This flat pawl locks a swivelling post at any of eight notches and must stay put both locked and open. Datum: its pivot axis, with the pawl in the locked position.

- Shaft: 8 mm, with a flat 3 mm from the axis, facing +x. A screw with a 9 mm washer clamps the pawl from below.
- Post collar: 38 mm across, 5 mm thick, centred at x 49.6, y 17. Its notches are 5 mm wide, round-ended, and reach in to 14.5 mm from the collar's centre.
- Spring ball: 4.5 mm across, on a line from the pivot at -137.4°. Free, its tip is 11.5 mm from the pivot. It retreats 1.5 mm, at 15 to 30 N; its housing starts at 13 mm.
- Open stop: an 8 mm pillar at x 19.3, y -19.9, met after 16° of opening.
- Load: 0.11 N m on the post.
- Two a year; the rig's floor is 5 mm steel sheet.

Everything happens in one plane, so a flat profile does it. It is laser-cut from the floor's own 5 mm S235 sheet, which saves buying another, then tumbled and blackened.

The tooth stands 49.6 mm along the arm, so the post's push, 0.11 N m / 17 mm = 6.5 N, passes within 2 mm of the pivot and hardly tries to open it. The tooth is 4.7 mm wide in a 5 mm notch. The arm's face lands on the collar's rim at the notch corners, while the tooth's tip keeps 0.5 mm from the bottom.

A nose on the 21 mm hub works the ball. Its 0.8 mm tip radius is centred 11.8 mm from the pivot, so it reaches 12.6 mm and clears the housing. It passes the ball's line 9° before the locked position and 7° before the open one. Locked, about 18 N acts at an effective 10.7 mm: 0.19 N m holds it shut.

The 8 mm wide arm rests its back edge on the pillar when open.

CAD program (build123d, mm):

```python
"""Lock pawl."""

import math
from build123d import *

def polar(radius, degrees):
    return radius * math.cos(math.radians(degrees)), radius * math.sin(math.radians(degrees))


PLATE_T = 5
RECESS_AT = (21, 48)
COLLAR_D = 38
NOTCH_W = 5
LOCK_THROW = 16
LOCK_CENTRE = 7
SPINDLE_D = 8
PAWL_FLAT = 3
GUIDE_BORE = 8.1
PAWL_T = PLATE_T
PAWL_W = 8
PAWL_HUB_D = 21
PAWL_END = 4
CAM_R, CAM_TIP, CAM_ANGLE = 11.8, 0.8, 35  # the pawl's nose pushes the ball in by 1.1; 0.19 N m hold the lock shut and 0.16 open
TOOTH_R, TOOTH_W, TOOTH_TIP = 17, 4.7, 2
PAWL_REACH = math.sqrt(math.hypot(*RECESS_AT) ** 2 - TOOTH_R**2)  # square to the post's radius at the tooth, so that the load passes close to the pivot
PAWL_FACE = TOOTH_R - math.sqrt((COLLAR_D / 2) ** 2 - (NOTCH_W / 2) ** 2)
NOTCH_HEADING = math.degrees(math.atan2(RECESS_AT[1], RECESS_AT[0]) + math.atan2(PAWL_REACH, TOOTH_R))
PAWL_HEADING = NOTCH_HEADING + 90 - LOCK_THROW
CAM_HEADING = 90 - PAWL_HEADING - LOCK_CENTRE

apex = CAM_R + CAM_TIP / math.sin(math.radians(CAM_ANGLE))
with BuildSketch() as nose:
    Polygon((apex, 0), *[Vector(apex, 0) + polar(PAWL_W, 180 + side * CAM_ANGLE) for side in (-1, 1)], align=None)
    fillet(nose.vertices().sort_by(Axis.X)[-1], CAM_TIP)
with BuildSketch() as seat:  # on the spindle's flat
    Circle(GUIDE_BORE / 2)
    with Locations((PAWL_FLAT + (GUIDE_BORE - SPINDLE_D) / 2, 0)):
        Rectangle(SPINDLE_D, SPINDLE_D, align=(Align.MIN, Align.CENTER), mode=Mode.SUBTRACT)
with BuildPart() as pawl:
    with BuildSketch() as flat:
        with Locations((0, PAWL_FACE)):
            Rectangle(PAWL_REACH + PAWL_END, PAWL_W, align=(Align.MIN, Align.MAX))
        fillet(flat.vertices().group_by(Axis.X)[-1], 1)
        Circle(PAWL_HUB_D / 2)
        add(nose.sketch, rotation=CAM_HEADING)
        with Locations((PAWL_REACH, TOOTH_TIP - PAWL_W / 2)):
            SlotOverall(PAWL_W, TOOTH_W, rotation=90)
        add(seat.sketch, mode=Mode.SUBTRACT)
    extrude(amount=PAWL_T)

result = pawl.part
```
